- Fixed cover over the spinning laser scanner on a cleaning robot's deck. The laser must see out all round.
- Datum: the scanner's axis and the deck's upper face.
- Scanner head: 31 mm radius, top at 18.5 mm. Its lenses, up to 8 mm across, are centred at 12.25 mm.
- A collar of 37.6 mm radius stands 3.5 mm high on the deck.
- Four screw holes open in the deck's face at 46 mm radius, at 50°, 130°, 230° and 310°; screws 2.6 mm, countersunk.
- The robot's outer skin lies 2.3 mm above the deck, with a round opening of 41.5 mm radius.
- A decorative disc, 67 by 0.5 mm, is bonded flush into the top.
- Highest point allowed: 23.5 mm.
- Load: 44 N sideways when the robot drives under a low edge.
- Indoor dust. 100,000 a year.

The cover must be stiff and leave the beam free, so the walls between roof and base shrink to four pillars. ABS, injection moulded, gives pillars, flange and gloss in one piece.

The windows run from 7.5 to 17 mm above the deck, which leaves 0.75 mm above and below the 8 mm lens. Each pillar is 7 mm wide and about 2.1 mm thick, and hides some 11° of view. Under 44 N the two pillars that stand edge-on take most of the load: 22 N × 9.5 / 2 mm over 2.1 × 7² / 6 mm³ is about 6 MPa. The windows have parallel sides, so two slides can form them.

The flange is 2 mm thick and 50.5 mm in radius. It hides under the skin with its four countersunk holes. The bore fits round the deck's collar with 0.3 mm to spare, which centres the cover. Inside, 4.3 mm stay free beside the head and 2.6 mm above it. A 0.5 mm recess takes the disc.

The part in CadQuery (millimetres):

```python
"""Turret cover. The z axis is the scanner's; heights count from the floor, and the deck's upper face is at DECK_Z."""

from math import cos, radians, sin
import cadquery as cq

WALL = 2.0
CLEAR = 2.9
SINK_D = 5.2  # countersink
DECK_Z = 73.5
TURRET_Z = 97
PLINTH_R, CAP_R, DISC_R, DISC_T = 39.8, 37.5, 33.5, 0.5
PILLAR_W, SIGHT_Z = 7, (81, 90.5)
TURRET_FLANGE_R = 50.5
TURRET_SCREWS = [(46 * cos(radians(a)), 46 * sin(radians(a))) for a in (50, 130, 230, 310)]


def turned(profile):
    """A profile of (radius, height) revolved about the z axis."""
    return cq.Workplane("XZ").polyline(profile).close().revolve(360, (0, 0, 0), (0, 1, 0))


def turret_room():
    return turned([(0, DECK_Z), (PLINTH_R - WALL + 0.1, DECK_Z), (PLINTH_R - WALL, 78.6), (CAP_R - 1.8, 80.2), (CAP_R - 2.2, 93.4), (DISC_R - 0.5, 94.6), (0, 94.6)])


flange = DECK_Z + WALL
seat = TURRET_Z - DISC_T
part = (
    turned([(0, DECK_Z), (TURRET_FLANGE_R, DECK_Z), (TURRET_FLANGE_R, flange), (PLINTH_R + 0.1, flange), (PLINTH_R, 80), (CAP_R + 0.3, SIGHT_Z[0]),
            (CAP_R, 94.4), (DISC_R + 0.6, TURRET_Z), (DISC_R + 0.1, TURRET_Z), (DISC_R + 0.1, seat), (0, seat)])
    .edges("%CIRCLE").filter(lambda e: abs(e.Center().z - 80) < 0.01).fillet(0.8)
    .edges("%CIRCLE").filter(lambda e: abs(e.Center().z - 94.4) < 0.01).fillet(1)
    .cut(turret_room())
)

# four windows for the laser, between four pillars
windows = (
    cq.Workplane("XY", origin=(0, 0, SIGHT_Z[0]))
    .rarray(PILLAR_W + 45, PILLAR_W + 45, 2, 2)
    .rect(45, 45)
    .extrude(SIGHT_Z[1] - SIGHT_Z[0])
)
part = part.cut(windows)

part = (
    part.copyWorkplane(cq.Workplane("XY", origin=(0, 0, flange)))
    .pushPoints(TURRET_SCREWS)
    .cskHole(CLEAR, SINK_D, 90)
)

result = part
```
